- Closes the top of a welding robot's turret over the motor that turns it.
- Datum: the turning axis and the turret's flat top; x to the right side, y to the back.
- Opening to cover: x −68 to 90, y −22 to 167 mm, with M5 threads at x −65 and 89, y −37 and 169.
- The motor stands at x 0, y 98: 130 mm square with corners cut to 160 across up to 54 mm above the top, then 90 mm round up to 88 mm.
- Moving arm beyond x −81; a fixed plate beyond x 114; a round housing ahead of y −60.
- Spatter and grinding dust outside; no load but a fitter's hand.
- 400 a year.

The hood has to seal a large opening and clear a tall motor, with a moving arm close on one side. A bent sheet box this deep would need welded corners, so it is a sand casting in A356 with 4 mm walls and 1.5° of draft.

It measures 178 × 228 mm at the rim and 95 mm high. The wall at x −77 stays about 4 mm from the arm's plane. The roof's inside is at 91 mm, 3 mm over the motor.

The screws sit in scallops, 14 mm wide, at the corners, so the heads don't stand out and a key reaches them from above. Each has a spot-faced seat, 6 mm thick. The scallops' inner walls pass the motor's cut corners by about 3 mm at the tightest. The rim is cast with 2.5 mm of stock and faced flat, to bed on sealant.

The model, in build123d:

```python
"""Turret hood."""

import math
from typing import NamedTuple
from build123d import *

STOCK = 2.5  # machining stock on castings
DRAFT = 1.5
HOOD, HOOD_HIGH = (-77, 101, -48, 180, 22), 95
HOOD_SCREWS = [(x, y) for x in (-65, 89) for y in (-37, 169)]
COVER_WALL = 4
WAYS = {"+X": (1, 0, 0), "-X": (-1, 0, 0), "+Y": (0, 1, 0), "-Y": (0, -1, 0), "+Z": (0, 0, 1), "-Z": (0, 0, -1)}
PITCH = {2: 0.4, 2.5: 0.45, 3: 0.5, 4: 0.7, 5: 0.8, 6: 1, 8: 1.25, 10: 1.5, 12: 1.75, 16: 2}
CLEAR = {2.5: 2.9, 3: 3.4, 4: 4.5, 5: 5.5, 6: 6.6, 8: 9, 10: 11}
TAP_DRILL = {2.5: 2.05, 3: 2.5, 4: 3.3, 5: 4.2, 6: 5, 8: 6.8, 10: 8.5, 12: 10.2, 16: 14}


def face(way, x=0, y=0, z=0):
    """A face through that point, looking that way. Its first axis is x, or y where it looks along x."""
    return Plane((x, y, z), x_dir=(0, 1, 0) if way[1] == "X" else (1, 0, 0), z_dir=WAYS[way])


def outline(*corners):
    """A flat shape through corners (u, v), or (u, v, radius) where they are rounded."""
    points, path = [Vector(c[0], c[1]) for c in corners], []
    for k, (c, p) in enumerate(zip(corners, points)):
        a, b = (points[k - 1] - p).normalized(), (points[(k + 1) % len(points)] - p).normalized()
        r, half = c[2] if len(c) > 2 else 0, math.radians(a.get_angle(b)) / 2
        path.append([p + a * (r / math.tan(half)), p + (a + b).normalized() * (r / math.sin(half) - r), p + b * (r / math.tan(half))] if r else [p])
    edges = []
    for here, there in zip(path, path[1:] + path[:1]):
        if len(here) > 1:
            edges.append(Edge.make_three_point_arc(*here))
        edges.append(Edge.make_line(here[-1], there[0]))
    shape = Face(Wire(edges))
    return shape if shape.normal_at().Z > 0 else -shape


def rectangle(u0, u1, v0, v1, r=0):
    return outline((u0, v0, r), (u1, v0, r), (u1, v1, r), (u0, v1, r))


def turned(*corners, on=Plane.XY):
    """A round body about the plane's normal, from corners (radius, height) or (radius, height, fillet)."""
    return on * Solid.revolve(Plane.XZ * outline(*corners), 360, Axis.Z)


def prism(shape, low, high, on=Plane.XY):
    return on * Solid.extrude(Pos(0, 0, low) * shape, (0, 0, high - low))


def tapered(shape, high, on=Plane.XY, draft=DRAFT, edge=0):
    """A drafted pad on the plane, its top edge rounded."""
    with BuildPart() as pad:
        extrude(shape, amount=high, dir=(0, 0, 1), taper=draft)
        if edge:
            fillet(pad.edges().group_by(Axis.Z)[-1], edge)
    return on * pad.solid()


class Facing(NamedTuple):
    """All that stands over the face within the shape is taken off."""
    name: str
    face: Plane
    shape: Face
    over: float = 8


class Pocket(NamedTuple):
    name: str
    face: Plane
    shape: Face
    depth: float
    over: float = 0


class Seat(NamedTuple):
    """A round step. A fit is H7 and has a lead-in at the depth given as its mouth, unless that lies over the face."""
    name: str
    face: Plane
    d: float
    depth: float
    at: tuple = (0, 0)
    over: float = 0
    mouth: float = None


class Groove(NamedTuple):
    """A ring between two radii, in the floor of a step that is so deep."""
    name: str
    face: Plane
    inner: float
    outer: float
    depth: float
    step: float


class LeadIn(NamedTuple):
    """The chamfer of a fit that is bored from its other end, in line with another."""
    name: str
    face: Plane
    d: float
    at: tuple = (0, 0)
    mouth: float = 0


class Holes(NamedTuple):
    """Drilled, tapped or reamed to that depth; head is the diameter and depth of a counterbore, which may start over the face."""
    name: str
    face: Plane
    points: list
    d: float
    depth: float
    how: str = "drill"
    through: bool = True
    head: tuple = None
    over: float = 0
    fine: float = None  # the pitch, where it isn't the coarse one
    reach: float = None  # how far the tap drill goes on, to open a passage


LEAD_IN = 0.5


def tap_drill(cut):
    return cut.d - cut.fine if cut.fine else TAP_DRILL[cut.d]


def machine(cuts):
    """Takes the features off the part that is being built."""
    for cut in cuts:
        if isinstance(cut, Facing):
            tools = [prism(cut.shape, 0, cut.over, cut.face)]
        elif isinstance(cut, Pocket):
            tools = [prism(cut.shape, -cut.depth, cut.over, cut.face)]
        elif isinstance(cut, Groove):
            tools = [turned((cut.inner, -cut.depth), (cut.outer, -cut.depth), (cut.outer, -cut.step), (cut.inner, -cut.step), on=cut.face)]
        elif isinstance(cut, LeadIn):
            tools = [cut.face * turned((0, -2 * LEAD_IN), (cut.d / 2 - LEAD_IN, -2 * LEAD_IN), (cut.d / 2 + LEAD_IN, 0), (0, 0))]
        elif isinstance(cut, Seat):
            r = cut.d / 2
            rim = [(r, cut.over)] if cut.mouth is None else [(r, -cut.mouth - LEAD_IN), (r + LEAD_IN, -cut.mouth)]
            tools = [cut.face * Pos(*cut.at) * turned((0, -cut.depth), (r, -cut.depth), *rim, (0, rim[-1][1]))]
        else:
            r, steps = cut.d / 2, [(0, -cut.depth)]
            if cut.how == "tap" and not cut.through:
                bottom = -(cut.reach or cut.depth + 2 * PITCH[cut.d])
                steps = [(0, bottom), (tap_drill(cut) / 2, bottom), (tap_drill(cut) / 2, -cut.depth)]
            rim = [(r, -cut.head[1]), (cut.head[0] / 2, -cut.head[1]), (cut.head[0] / 2, cut.over)] if cut.head else [(r, cut.over)]
            hole = turned(*steps, (r, -cut.depth), *rim, (0, cut.over))
            tools = [cut.face * Pos(*p) * hole for p in cut.points]
        add(tools, mode=Mode.SUBTRACT)


def scallop(point, toward, width, low, high):
    """The drafted notch in which a cover's screw sits, open toward that angle."""
    with BuildPart() as notch:
        with BuildSketch(Plane.XY.offset(low)):
            with Locations(Pos(*point) * Rot(0, 0, toward) * Pos(20, 0)):
                SlotCenterToCenter(40, width)
        extrude(amount=high - low, taper=-2)
    return notch.solid()


def cover_shell(outside, inside, screws, toward, width, seat, high):
    """The body and the room of a cast cover with its rim on z = 0, and a scallop for each screw."""
    with BuildPart() as room:
        add(inside)
        add([scallop(p, a, width + 2 * COVER_WALL, -STOCK - 1, high + 1) for p, a in zip(screws, toward)], mode=Mode.SUBTRACT)
    with BuildPart() as cover:
        add(outside)
        add([scallop(p, a, width, seat + 1.6, high + 1) for p, a in zip(screws, toward)], mode=Mode.SUBTRACT)
    return cover.solid(), room.solid()


def cover_cuts(shape, screws, screw, seat):
    return [
        Facing("rim", face("-Z"), shape),
        Holes("screw holes", face("-Z"), [(x, -y) for x, y in screws], CLEAR[screw], seat + 2),
        Holes("screw seats", face("+Z", z=seat + 2), screws, 2 * screw + 2, 2, "spot face", over=1),
    ]


HOOD_SEAT = 6


def box_cover_shell(size, high, screws, edge):
    left, right, front, back, r = size
    shell = [tapered(rectangle(left + w, right - w, front + w, back - w, r - w), high + STOCK - w, Plane.XY.offset(-STOCK), edge=edge - w) for w in (0, COVER_WALL)]
    toward = [math.degrees(math.atan2(math.copysign(1, y - (front + back) / 2), math.copysign(1, x))) for x, y in screws]
    return cover_shell(*shell, screws, toward, 14, HOOD_SEAT, high)


def box_cover_cuts(size, screws):
    return cover_cuts(rectangle(size[0] - 2, size[1] + 2, -size[3] - 2, -size[2] + 2), screws, 5, HOOD_SEAT)


def hood_shell():
    return box_cover_shell(HOOD, HOOD_HIGH, HOOD_SCREWS, 18)


shell = hood_shell()
cuts = box_cover_cuts(HOOD, HOOD_SCREWS)

with BuildPart() as cover:
    add(shell[0])
    add(shell[1], mode=Mode.SUBTRACT)
    machine(cuts)

result = cover.part
```
